- Where M8 bolts pass straight through 50 x 50 x 3 mm square steel tube, the tube's walls must not be crushed.
- Eighteen a year, in rails, a tower's top and a post; one place in the tower stays without its bolt.
- It spans the tube from outer face to outer face, 50 mm. Other parts are clamped flat on both faces, so nothing may stand proud.
- Clamping force: about 15 kN.
- The holes in the tube are cut to suit this part.
- It stays in the tube for good, and rain must not get in around it.

Left alone, the 3 mm walls would bow inward under the bolt, and the joint would lose its tension. A sleeve carries the clamping force straight from face to face.

A standard 14 x 2.5 tube leaves a 9 mm bore, the usual clearance for M8. Its section is 90 mm², so 15 kN presses it with 166 MPa, below the 235 MPa at which mild steel yields.

It is simply sawn to 50 mm. A 14 mm hole through both walls takes it; each end is welded round, which also seals the tube, and dressed flush so that the clamped parts lie flat. Mild steel matches the tubes for welding, and it is painted together with them.

The model, in FreeCAD:

```python
"""Small sleeve."""

import FreeCAD as App
import Part
from FreeCAD import Vector

Z = Vector(0, 0, 1)


def round_tube(d, wall):
    return {"type": "tube", "d": d, "wall": wall}


SQ = 50
SMALL_SLEEVE = round_tube(14, 2.5)


def upright_tube(section, length):
    outer = Part.makeCylinder(section["d"] / 2, length, Vector(0, 0, 0), Z)
    bore = Part.makeCylinder(section["d"] / 2 - section["wall"], length, Vector(0, 0, 0), Z)
    return outer.cut(bore)


def make_small_sleeve():
    return upright_tube(SMALL_SLEEVE, SQ)


result = make_small_sleeve()
Part.show(result)
```
